- A ring on a jack's drive screw with two jobs: it pulls the empty platform down through a thrust bearing, and it forms the upper stop.
- Datum: the bearing's outer face. The ring starts 0.05 mm in front of it.
- Screw shank: 9.475 mm. The ring must turn with it and never shift. The shank may be cross-drilled.
- The bearing's washer is 20.64 mm across with a 9.575 mm bore.
- At the stop, the ring's other face lands on an aluminium floor with a 9.8 mm hole, inside a 15.5 mm recess, 3 mm deep. The ring must stand out of it, so that the bearing's washer stays clear of the block.
- Force there: 3.3 kN, from a hard hand.
- Each millimetre of ring length costs about 0.3 mm of lift.
- 1,500 a year, indoors, wiped with ethanol.

Never shifting under 3.3 kN rules out a set screw's grip, so a 3 mm spring pin goes right through the ring and shank. The ring is 5 mm long, which leaves 1 mm on either side of the pin's hole. A longer one would only cost lift.

The outside is 14 mm, so the ring enters the 15.5 mm recess with 0.75 mm all round for the pin's ends. After its 0.3 mm chamfer it lands on a band from 9.8 to 13.4 mm, about 66 mm². That is 50 MPa on the aluminium, well below its yield.

Free-cutting steel suits a small turned ring, and blackening, kept oiled, is enough protection indoors. The bore is 9.525 mm, an easy slide along the shank until the pin is in.

The model, in CadQuery:

```python
"""Front collar. z = 0 is the face that lands at the stop; the bearing's outer face, the datum, is at z = 5.05."""

import cadquery as cq

BREAK = 0.3
SCREW_D = 9.525
FRONT_COLLAR_D, FRONT_COLLAR_T = 14, 5  # pinned to the screw; it pulls the plate down
CROSS_PIN_D = 3


def ring(outside, bore, length, edge=0):
    piece = cq.Workplane("XY").circle(outside / 2).extrude(length)
    if edge:
        piece = piece.edges("%CIRCLE").chamfer(edge)
    return piece.faces(">Z").workplane(origin=(0, 0, 0)).hole(bore)


cross_pin = (
    cq.Workplane("YZ", origin=(0, 0, FRONT_COLLAR_T / 2))
    .circle(CROSS_PIN_D / 2)
    .extrude(FRONT_COLLAR_D, both=True)
)

collar = ring(FRONT_COLLAR_D, SCREW_D, FRONT_COLLAR_T, BREAK).cut(cross_pin)

result = collar
```
